- Job: the sprung deck of a small camera stabiliser under a quadcopter. It carries the control board on top and the camera's hanger below.
- Datum: centre of the deck, x forward.
- Four rubber dampers at x, y = ±31. Each has a groove 9 mm across and 2 mm wide, with a 15 mm flange below.
- Control board, 50 × 50 mm, on M3 nylon screws at ±22.5, over 2 mm spacers.
- Hanger: its end face, 24 × 4 mm, bears on the underside at x = -31. It has M2.5 threads at y = ±8 for countersunk screws from above.
- A power lead must loop down and up through the deck beside the board's middle.
- Worst load: 20 N down, acting 10.5 mm ahead of centre, all entering through the hanger.
- Dry outdoor use. 3,000 a year.

The hanger pulls at the rear edge while the dampers hold the corners, so the plate works in bending. The front dampers take 13.4 N. Behind the middle that makes about 650 N·mm over 32 mm of metal, or 20 MPa at 2.5 mm thick.

I laser-cut 6061 sheet, which needs no tool, then mill and countersink it. The 2.5 mm takes a 1.4 mm countersink and gives the nylon screws five turns of M3. The dampers want 2 mm, so a 16 mm seat is milled 0.5 mm deep under each eye.

Hollow arcs run between the eyes on three sides. The rear is filled out to x = -34.5 to seat the hanger. Its screws lie behind the board's edge, clear of it. Two 50 × 15 mm windows save weight and pass the power lead, leaving a 9 mm rib between them.

The model, in FreeCAD:

```python
"""Lower plate."""

import math
import FreeCAD as App
import Part
from FreeCAD import Vector

DAMPER_PITCH = 62
EYE_D, EYE_HOLE, BAY_R = 15, 9, 40
TOP_T, LOWER_T = 2, 2.5
REAR_EDGE, REAR_R, SEAT_D = 34.5, 2, 16
WINDOW_L, WINDOW_W, WINDOW_AT = 50, 15, 12
FOOT_PITCH = 16
M2_5 = (2.5, 0.45, 2.7, 5.5)
M3 = (3, 0.5, 3.4, 6.3)
BOARD_PITCH = 45


def polar(r, angle):
    return r * math.cos(math.radians(angle)), r * math.sin(math.radians(angle))


def square(pitch):
    return [(x * pitch / 2, y * pitch / 2) for x, y in ((1, 1), (-1, 1), (-1, -1), (1, -1))]


FOOT_HOLES = (-FOOT_PITCH / 2, FOOT_PITCH / 2)
HANGER_HOLES = [(-DAMPER_PITCH / 2, y) for y in FOOT_HOLES]


def star_outline():
    """Four eyes, with a hollow arc from each to the next."""
    half, r = DAMPER_PITCH / 2, EYE_D / 2
    rise = math.sqrt((BAY_R + r) ** 2 - half ** 2)
    dx, dy = polar(r, math.degrees(math.atan2(rise, half)))
    tip = half + r / math.sqrt(2)
    bay = [(dx - half, half + dy), (0, half + rise - BAY_R), (half - dx, half + dy)]
    eye = [(half - dx, half + dy), (tip, tip), (half + dy, half - dx)]
    edges = []
    for angle in range(0, -360, -90):
        turn = App.Rotation(Vector(0, 0, 1), angle)
        for arc in (bay, eye):
            points = [turn.multVec(Vector(x, y, 0)) for x, y in arc]
            edges.append(Part.Arc(*points).toShape())
    return Part.Face(Part.Wire(edges))


def windows():
    r = WINDOW_W / 2
    x = WINDOW_L / 2 - r
    pair = []
    for y in (-WINDOW_AT, WINDOW_AT):
        slot = Part.Wire([
            Part.LineSegment(Vector(-x, y - r, 0), Vector(x, y - r, 0)).toShape(),
            Part.Arc(Vector(x, y - r, 0), Vector(x + r, y, 0), Vector(x, y + r, 0)).toShape(),
            Part.LineSegment(Vector(x, y + r, 0), Vector(-x, y + r, 0)).toShape(),
            Part.Arc(Vector(-x, y + r, 0), Vector(-x - r, y, 0), Vector(-x, y - r, 0)).toShape(),
        ])
        pair.append(Part.Face(slot))
    return pair


star, pair = star_outline(), windows()
plate = star.extrude(Vector(0, 0, LOWER_T))
rear_w = DAMPER_PITCH - EYE_HOLE
rear = Part.makeBox(REAR_EDGE, rear_w, LOWER_T, Vector(-REAR_EDGE, -rear_w / 2, 0))
plate = plate.fuse(rear).removeSplitter()

# Upright edges where the rear edge meets the bay
corners = [e for e in plate.Edges
           if abs(e.CenterOfMass.x + REAR_EDGE) < 0.01
           and abs(e.CenterOfMass.z - LOWER_T / 2) < 0.01]
plate = plate.makeFillet(REAR_R, corners)

cuts = [window.extrude(Vector(0, 0, LOWER_T)) for window in pair]
for x, y in square(DAMPER_PITCH):
    cuts.append(Part.makeCylinder(EYE_HOLE / 2, LOWER_T, Vector(x, y, 0)))
    cuts.append(Part.makeCylinder(SEAT_D / 2, LOWER_T - TOP_T, Vector(x, y, 0)))
for x, y in square(BOARD_PITCH):
    cuts.append(Part.makeCylinder(M3[0] / 2, LOWER_T, Vector(x, y, 0)))
sink = (M2_5[3] - M2_5[2]) / 2  # 90 degree countersink
for x, y in HANGER_HOLES:
    cuts.append(Part.makeCylinder(M2_5[2] / 2, LOWER_T, Vector(x, y, 0)))
    cuts.append(Part.makeCone(M2_5[2] / 2, M2_5[3] / 2, sink, Vector(x, y, LOWER_T - sink)))

for tool in cuts:
    plate = plate.cut(tool)

result = plate
Part.show(result)
```
